Needed: 5,000 a year of the pinion that drives the last gear of a small actuator.

It runs on a fixed, hardened 1 mm pin between two thrust faces 5.6 mm apart. Lengths below are from the rear thrust face.
- From 0.1 to 3.1 mm a plastic wheel surrounds it and drives it with 13 mN m, 20 mN m in a jam. The wheel's tooth roots lie at 6.0 mm diameter.
- From 3.4 to 5.4 mm it drives a hardened steel gear: 38 teeth, module 0.3, pressure angle 25 degrees, profile shift -0.25, centre distance 6.9 mm. The tooth force is 10 N at peak load.
- Speed is about 3,000 rpm, greased.
- Play on the pin adds to the centre distance, so it has to stay small.

The centre distance leaves 8 teeth. On so small a pinion, 10 N over 2 mm gives about 690 MPa of contact pressure at the pitch point, so it is hobbed in 420 stainless and hardened.

Eight teeth bring two troubles: undercut, and little metal over the pin. A shift of +0.25 eases both. The root is then 1.8 mm, which leaves 0.38 mm round the 1.03 mm bore; unshifted it would be 0.31 mm. The tips are trimmed by 0.06 mm on the diameter to keep a land on them.

The same teeth run the full 5.4 mm, leaving 0.1 mm of play at each end. Over the rear 3 mm they are turned down to 2.4 mm and become a spline, which the wheel is moulded onto. One hobbing pass thus makes both the gear and the drive for the wheel.

The model, in build123d:

```python
"""Third pinion. z = 0 is its front end, 5.5 mm from the rear thrust face, and z runs to the rear, so the spline is on top."""

import math
from collections import namedtuple
from build123d import *

MODULE, PRESSURE_ANGLE, BACKLASH, ROOT_ROUND = 0.3, 25, 0.025, 0.09  # module and pressure angle are those of the steel gear it drives
SHIFT, TIP_CUT = 0.25, 0.06  # the tip cut comes off a pinion's diameter, to leave a land on its teeth
Gear = namedtuple("Gear", "teeth shift")
MOTOR_PINION, SECOND_PINION, THIRD_PINION = (Gear(teeth, SHIFT) for teeth in (9, 9, 8))
SECOND_X, SECOND_W = 3.9, 3
THIRD_PINION_END_X = 9.3
THIRD_PINION_L = THIRD_PINION_END_X - SECOND_X
SPLINE_H = 0.3  # the pinions' teeth, turned down to this height, drive the wheels
GEAR_BORE = 1.03
SIDES = (-1, 1)


def step(a, length, angle):
    return a[0] + length * math.cos(math.radians(angle)), a[1] + length * math.sin(math.radians(angle))


def level(z):
    return Plane.XY.offset(z)


def gear_outline(gear):
    """Involute teeth with rounded roots, the first on +x."""
    teeth, shift = gear
    pitch, angle = MODULE * teeth / 2, math.radians(PRESSURE_ANGLE)
    base, root, tip = pitch * math.cos(angle), root_d(gear) / 2, tip_d(gear) / 2
    half = (MODULE * (math.pi / 2 + 2 * shift * math.tan(angle)) - BACKLASH) / (2 * pitch) + math.tan(angle) - angle
    foot = root + ROOT_ROUND
    start = max(base, foot)
    radii = [start + (tip - start) * f for f in (0, 0.1, 0.35, 0.65, 1)]
    slopes = [math.acos(min(base / r, 1)) for r in radii]
    halves = [math.degrees(half - math.tan(a) + a) for a in slopes]
    land = halves[0] + math.degrees(ROOT_ROUND / root)
    with BuildSketch() as sketch:
        with BuildLine():
            for k in range(teeth):
                middle = 360 * k / teeth
                for side in SIDES:
                    flank_angle = middle + side * halves[0]
                    Spline(*[step((0, 0), r, middle + side * h) for r, h in zip(radii, halves)])
                    if base > foot:
                        Line(step((0, 0), foot, flank_angle), step((0, 0), base, flank_angle))
                    TangentArc(step((0, 0), foot, flank_angle), step((0, 0), root, middle + side * land), tangent=step((0, 0), -1, flank_angle - side * math.degrees(slopes[0])))
                CenterArc((0, 0), tip, middle - halves[-1], 2 * halves[-1])
                CenterArc((0, 0), root, middle + land, 360 / teeth - 2 * land)
        make_face()
    return sketch.sketch


def tip_d(gear):
    return MODULE * (gear.teeth + 2 + 2 * gear.shift) - (TIP_CUT if gear.shift > 0 else 0)


def root_d(gear):
    return MODULE * (gear.teeth - 2.5 + 2 * gear.shift)


def spline_d(pinion):
    return root_d(pinion) + 2 * SPLINE_H


gear = THIRD_PINION
length = THIRD_PINION_L
spline = SECOND_W

with BuildPart() as pinion:
    extrude(gear_outline(gear), amount=length)
    with BuildSketch(level(length)):
        Circle(tip_d(gear))
        Circle(spline_d(gear) / 2, mode=Mode.SUBTRACT)
    extrude(amount=-spline, mode=Mode.SUBTRACT)
    Hole(GEAR_BORE / 2)

result = pinion.part
```
